A robotic mower's camera tower needs a floor that closes it against rain and carries off the heat of a 4 W computer and a 2 W camera; 20,000 are needed a year. From a datum on the centre line (x right, y forward), four feet below it and the tower above share 3.9 mm screws at (±60, 0) and (±60, 80). The computer takes M3 screws at (±29, -2) and (±29, 50), and the camera's bracket at (±17, 146). A cable seal for a 22 mm hole in a 2 mm wall sits at (0, 85). The tower's sealed foot is 96 mm wide from y = -18 to 98, with screw feet out to x = ±67, and then at most 88 mm wide up to y = 160.3. There the camera's window stands upright in front of tower and plate, with its back at y = 160.4, and a bead of sealant joins it to both. Outside air reaches the underside through a 3 mm gap.

The part has to conduct heat, seal and hold screws, and all its interfaces lie in one plane but the upright window, which needs only a straight front edge to seal against. A flat plate of aluminium 5052 does this, and a compound die cuts outline and holes in one stroke.

It is 2 mm thick, as the cable seal asks. That is enough for the heat: the camera's 2 W crosses about 60 mm of a section 94 x 2 mm, which costs under 5 K. The plate's underside of about 0.022 m² gives off 6 W at a rise of roughly 34 K, taking 8 W/m²K; the narrow gap makes this a value to test.

The outline is 136 mm wide around the screw feet and narrows to 94 mm in front, so it stays outside the tower's foot at the sides and leaves a ledge for sealant. The holes are 4.4 mm for the tower's screws and 3.4 mm for the M3 screws.

CAD program (CadQuery, mm):

```python
"""Heat spreader."""

import cadquery as cq

CLEAR_D = 4.4
M3_CLEAR = 3.4
TOWER_SCREWS = [(60, 0), (60, 80)]
SPREADER, SPREADER_T = [(68, -20, 6), (68, 92, 6), (47, 106, 4), (47, 160.3, 1)], 2
COMPUTER_HOLES = [(29, -2), (29, 50)]
TOWER_HOLE_Y = 85
CABLE_SEAL_D = 22
BRACKET_SCREW = (17, 146)


def both(half):
    """A whole outline, counter-clockwise, from its right half."""
    return [*half, *((-x, y, r) for x, y, r in reversed(half))]


def pairs(points):
    return [(side * x, *rest) for x, *rest in points for side in (1, -1)]


SPREADER_HOLES = [(pairs(TOWER_SCREWS), CLEAR_D), (pairs([*COMPUTER_HOLES, BRACKET_SCREW]), M3_CLEAR), ([(0, TOWER_HOLE_Y)], CABLE_SEAL_D)]
corners = both(SPREADER)
t = SPREADER_T
holes = SPREADER_HOLES

plate = cq.Workplane("XY").polyline([(x, y) for x, y, r in corners]).close().extrude(t)
for x, y, r in corners:
    plate = plate.edges(cq.selectors.NearestToPointSelector((x, y, t / 2))).fillet(r)

for points, d in holes:
    plate = plate.faces(">Z").workplane(origin=(0, 0, 0)).pushPoints(points).hole(d)

result = plate
```
